A right-angle indexer needs its cam. One turn must step the turret 45 degrees over 270 degrees, smoothly, then hold it still for 90, without play both ways.

Datum: the cam's own centre. The turret's axis passes 70 mm away, at right angles. Its disc has a 33.5 mm radius and carries eight rollers pointing outward, 19 mm in diameter, from 32.6 to 43.6 mm from its axis. During the rest the turret is lifted in and out along its axis, past the cam.

The shaft is 32 mm h5 with a 10 x 8 key, 3 mm of it standing out. Nuts clamp both ends and allow up to 52 mm of length. The cam enters through a 77 mm bore. Fitters can shift the shaft toward the turret to tighten the mesh.

One roller may press with 1,600 N. It runs in oil, for 20,000 hours. Quantity 400 a year.

A single tapered rib, gripped by a roller on each side, holds the turret both ways, and moving the shaft closer tightens it. Each roller bears on the flank nearer the waist for 361 degrees, so the next takes over before it lets go; idle flanks stand back 0.25 mm.

The cam is 76 mm in diameter, to pass the 77 mm bore, and 50 mm long, so that the flanks reach the outer rollers' tips at mid-step. Its waist clears the turret by 1 mm.

I use 41CrAlMo7. The track is milled on five axes from the ground bore, nitrided for a hard surface with little distortion, and polished; no cam grinder is needed.

Root radii of 3 mm suit the cutter. At the waist 7.4 mm of metal remains between track and bore, and the keyway lies on the opposite side, under the rib. Chamfered end rims let the rollers pass sideways in the rest, and the rib's ends are milled back to leave no feather edge.

The model, in CadQuery:

```python
"""Cam."""

from math import cos, pi, sin, sqrt
import cadquery as cq

CENTRES = 70
STOPS, INDEX_ANGLE = 8, 270
STEP = 360 / STOPS
EDGE = 0.5
CAM_KEY = (10, 8, 36, 5)
TURRET_D = 67
TURRET_FLAT = 32
ROLLER_D, ROLLER_W = 19, 11
THRUST_T = 0.6
CAM_D, CAM_L, CAM_BORE, HUB_KEYWAY = 76, 50, 32, 3.3  # so long that the flanks reach the tips of the outer rollers at mid-step
CAM_CHAMFER = (4, 1.5)  # down the end face and along the rim; it keeps the track open to the side in dwell
THROAT_R = TURRET_D / 2 + 1
ROOT_R = 3
CREST = TURRET_FLAT + 1.6  # from the turret's axis to where the chamfer of the rib's crest ends
TRACK_FLOOR = TURRET_FLAT + THRUST_T + ROLLER_W + ROOT_R
TRACK_ANGLES = range(-500, 501, 5)  # from where a roller enters one end face to where it leaves the other
GRIP_FROM, GRIP_TO = 7, 368  # degrees of the cam before or after a roller crosses the waist
RELIEF, RELIEF_RAMP = 0.25, 14  # only idle flanks and the entries stand back, so that no roller is pinched or strikes an edge
RIB_END_ANGLE, RIB_END_R = 262, 29


def modified_sine(t):
    """The share of a step that is made after the share t of the index angle."""
    if t > 0.5:
        return 1 - modified_sine(1 - t)
    t = max(t, 0)
    return (pi * t - sin(4 * pi * t) / 4 if t < 1 / 8 else 2 + pi * t - 9 / 4 * sin((pi + 4 * pi * t) / 3)) / (4 + pi)


def roller_place(angle):
    """A follower as the cam sees it, that many degrees after it crosses the waist: X runs out along it from the turret's axis."""
    turns = round(angle / 360)
    swing = STEP * (turns + modified_sine((angle - 360 * turns) / INDEX_ANGLE + 0.5) - 0.5)
    return cq.Location((0, 0, 0), (0, 0, 1), 180 + angle) * cq.Location((CENTRES, 0, 0), (0, 1, 0), 180 + swing)


def track_section(angle):
    """The lines along which the roller touches the two flanks, with the crests' chamfers, the floor and its root radii."""
    here, before, after = (cq.Plane(roller_place(angle + k)) for k in (0, -0.01, 0.01))

    def at(reach, side, inset=0):
        past_grip = min(max(GRIP_FROM - side * angle, side * angle - GRIP_TO, 0) / RELIEF_RAMP, 1)
        half_width = ROLLER_D / 2 + RELIEF * sin(past_grip * pi / 2) ** 2
        travel = after.toWorldCoords((reach, 0)) - before.toWorldCoords((reach, 0))
        return here.toWorldCoords((reach, 0)) + here.xDir.cross(travel).normalized() * (side * (half_width - inset))

    top, tip, bulge = TURRET_FLAT, TRACK_FLOOR - ROOT_R, ROOT_R * cos(pi / 4)
    reaches = [CREST + (tip - CREST) * k / 3 for k in range(4)]

    def flank(side):
        return [
            cq.Edge.makeLine(at(top, side, top - CREST), at(CREST, side)),
            cq.Edge.makeSpline([at(reach, side) for reach in reaches], parameters=reaches),
            cq.Edge.makeThreePointArc(
                at(tip, side), at(tip + bulge, side, ROOT_R - bulge), at(TRACK_FLOOR, side, ROOT_R)
            ),
        ]

    floor = cq.Edge.makeLine(at(TRACK_FLOOR, 1, ROOT_R), at(TRACK_FLOOR, -1, ROOT_R))
    mouth = cq.Edge.makeLine(at(top, -1, top - CREST), at(top, 1, top - CREST))
    return cq.Wire.assembleEdges([*flank(1), floor, *reversed(flank(-1)), mouth])


# Right-handed, single lead, modified sine; the keyway marks the middle of the dwell
track = cq.Solid.makeLoft([track_section(angle) for angle in TRACK_ANGLES])
throat_z = sqrt(THROAT_R**2 - (CENTRES - CAM_D / 2) ** 2)
cam = (
    cq.Workplane("XZ")
    .moveTo(CAM_BORE / 2, -CAM_L / 2)
    .lineTo(CAM_D / 2 - CAM_CHAMFER[0], -CAM_L / 2)
    .lineTo(CAM_D / 2, -CAM_L / 2 + CAM_CHAMFER[1])
    .lineTo(CAM_D / 2, -throat_z)
    .threePointArc((CENTRES - THROAT_R, 0), (CAM_D / 2, throat_z))
    .lineTo(CAM_D / 2, CAM_L / 2 - CAM_CHAMFER[1])
    .lineTo(CAM_D / 2 - CAM_CHAMFER[0], CAM_L / 2)
    .lineTo(CAM_BORE / 2, CAM_L / 2)
    .close()
    .revolve(360, (0, 0), (0, 1))
    .cut(cq.Workplane(obj=track))
)

# The rib's two ends are milled back, so that they leave no feather edge
rib_end = (
    cq.Workplane()
    .box(CAM_D, CAM_D, CAM_L, centered=(False, True, False))
    .translate((RIB_END_R, 0, CAM_L / 4))
    .rotate((0, 0, 0), (0, 0, 1), RIB_END_ANGLE)
)
cam = cam.cut(rib_end).cut(rib_end.rotate((0, 0, 0), (1, 0, 0), 180))

keyway = (
    cq.Workplane()
    .box(CAM_BORE / 2 + HUB_KEYWAY, CAM_KEY[0], 2 * CAM_L, centered=(False, True, True))
    .edges("|Z")
    .fillet(EDGE)
)
result = cam.cut(keyway)
```
